This circuit board feeds a small robot arm from 12 V, 5 A, and sits above the computer in the arm's round base. Datum: base axis, x right, y rearward.

It rests on three M2.5 posts at (±24.5, −21.5) and (24.5, 36.5). The computer's 2 × 20 header, pitch 2.54 mm, comes up at (24.5, 7.5), running along y. An angled 2 × 20 socket faces the front, with pin rows at y = −34.9 and −32.3, centred on x = 0.

A servo hangs through the board's level: x ±12.4, y −10.1 to 35.1. The shell's inside is 84 mm round, with two bays 59.3 mm wide that run out to a flat front at y = −45.5 and a flat rear at y = 43. Screw bosses 5 mm thick stand at (±32.2, −21.6), (35, 17) and (−24.5, 36.5).

Leads to connect: supply (two pins, 10 A), arm (three pins, 10 A), base servo (three pins, 3 A) and fan (two pins). Indoors, 4,000 a year.

The servo takes the middle of the board's level, so the board becomes a U round it. The slot is 27 mm wide and starts at y = −11.5, which leaves 1.1 mm at the servo's flanks and 1.4 mm at its nose. Both arms are 14.5 mm wide; the right one carries the computer's header.

The material is 1.6 mm FR4, etched and routed, with corners rounded to 1.5 mm.

The sides stop at x = ±28, inside the screw bosses. The left arm ends at y = 31, short of the boss at (−24.5, 36.5). Between the bosses on the left there is free room out to the wall, so an ear reaches x = −38 and carries the arm's socket.

Holes follow the pins: 1.7 mm for the two 10 A sockets, 0.95 mm for the servo's, 1 mm for the fan's and both 2 × 20 strips. Three 2.7 mm holes take the posts' screws.

The model, in CadQuery:

```python
"""Power board."""

import cadquery as cq

PI_REAR = 40
PI_HOLE_D = 2.7
PI_HOLES = [(x, PI_REAR - y) for x, y in ((-24.5, 61.5), (24.5, 61.5), (24.5, 3.5), (-24.5, 3.5))]
PITCH = 2.54
HEADER_AT = (24.5, PI_REAR - 32.5)
PIN_HOLE = 1
BOARD_T = 1.6
BOARD_R = 1.5
IO_FRONT = -44.9
IO_ROWS = (IO_FRONT + 10.03, IO_FRONT + 12.57)
BOARD_OUTLINE = [(-28, -44), (28, -44), (28, PI_REAR), (13.5, PI_REAR), (13.5, -11.5), (-13.5, -11.5), (-13.5, 31), (-28, 31),
                 (-28, 12), (-38, 12), (-38, -14), (-28, -14)]
BUS, FAN_LEAD, POWER = (3, 2.5, 0.95), (2, 2.5, 1), (2, 3.96, 1.7)  # pins, pitch, hole
ARM = (3, *POWER[1:])
POWER_AT, BUS_AT, FAN_SOCKET_AT, ARM_AT = (-21, -9), (3, -16.5), (12, -17), (-33, -6.5)  # sockets on the power board


def socket_pins(plug, at, turn):
    pins, pitch, _ = plug
    place = cq.Location((*at, 0), (0, 0, 1), turn)
    return [(place * cq.Location(((k - (pins - 1) / 2) * pitch, 0, 0))).toTuple()[0][:2] for k in range(pins)]


BOARD_SOCKETS = [(POWER, POWER_AT, 0), (BUS, BUS_AT, 0), (FAN_LEAD, FAN_SOCKET_AT, 90), (ARM, ARM_AT, 270)]

board = cq.Workplane("XY").polyline(BOARD_OUTLINE).close().extrude(BOARD_T).edges("|Z").fillet(BOARD_R)

top = cq.Workplane("XY", origin=(0, 0, BOARD_T))
board = board.cut(top.pushPoints(PI_HOLES[:3]).circle(PI_HOLE_D / 2).extrude(-BOARD_T))
board = board.cut(top.center(*HEADER_AT).rarray(PITCH, PITCH, 2, 20).circle(PIN_HOLE / 2).extrude(-BOARD_T))
board = board.cut(top.center(0, sum(IO_ROWS) / 2).rarray(PITCH, PITCH, 20, 2).circle(PIN_HOLE / 2).extrude(-BOARD_T))
for plug, at, turn in BOARD_SOCKETS:
    board = board.cut(top.pushPoints(socket_pins(plug, at, turn)).circle(plug[2] / 2).extrude(-BOARD_T))

result = board
```
